- Two gripper jaws slide in opposite directions, each pushed by its own piston. This lever makes them move equally, so that the gripped part is centred.
- Datum: the pivot's axis; mm.
- Pivot: a fixed aluminium stub, hard anodised, 2.975 dia. over the coat.
- One pin 2.97 dia. from each jaw, at 11.5 to either side. Each moves in a straight line, 2.25 either way from the level position, opposite to the other.
- Room: 1.3 high; a well 26.8 x 11 with rounded corners, centred on the pivot.
- Load: only the difference between the jaws, 6 N at one pin if a jaw is blocked.
- Greased and enclosed, one stroke each way every 1.5 s.
- 200 a year, with no budget for dies.

Each pin runs in a straight line while the lever turns, so its distance from the pivot changes from 11.5 to 11.7 mm. Open forks allow this where round holes would bind. The lever swings atan(2.25 / 11.5) = 11 degrees each way.

It is 1 mm thick, which leaves 0.15 mm above and below for grease. The forks are 5.4 mm wide with 3 mm slots and reach 12.8 mm. At full swing their rounded corners come to 5.0 mm from the centre line, inside the well's 5.5.

Strength is no issue: 6 N on the 3.6 mm wide arm, 9 mm away, gives about 25 MPa. Wear decides, because play here becomes centring error. So the blank is cut by laser from 420 sheet, without a die, and hardened. The pivot bore and the flanks of the forks are then ground. A 6 mm hub leaves 1.5 mm of metal round the bore.

The part in build123d (millimetres):

```python
"""Rocker."""

from build123d import *

PIVOT_D = 3
DRIVE_PIN_D = 3
ROCKER_T = 1
ROCKER_REACH = 12.8
FORK_W = 5.4
FORK_ROOT = 11
HUB_D = 6
ARM_W, ARM_END, FORK_START, ROCKER_R = 3.6, 6.5, 8.5, 0.5
ROCKER_QUARTER = [(ROCKER_REACH, DRIVE_PIN_D / 2), (ROCKER_REACH, FORK_W / 2), (FORK_START, FORK_W / 2), (ARM_END, ARM_W / 2)]

with BuildPart() as rocker:
    with BuildSketch() as outline:
        end = [(x, -y) for x, y in reversed(ROCKER_QUARTER[1:])] + ROCKER_QUARTER[1:]
        Polygon(*end, *((-x, -y) for x, y in end), align=None)
        Circle(HUB_D / 2)
        fillet(outline.vertices().filter_by(lambda v: abs(v.X) > FORK_ROOT), ROCKER_R)
        Circle(PIVOT_D / 2, mode=Mode.SUBTRACT)
        with GridLocations(2 * (FORK_ROOT + DRIVE_PIN_D), 0, 2, 1):
            SlotCenterToCenter(2 * DRIVE_PIN_D, DRIVE_PIN_D, mode=Mode.SUBTRACT)
    extrude(amount=ROCKER_T)

result = rocker.part
```
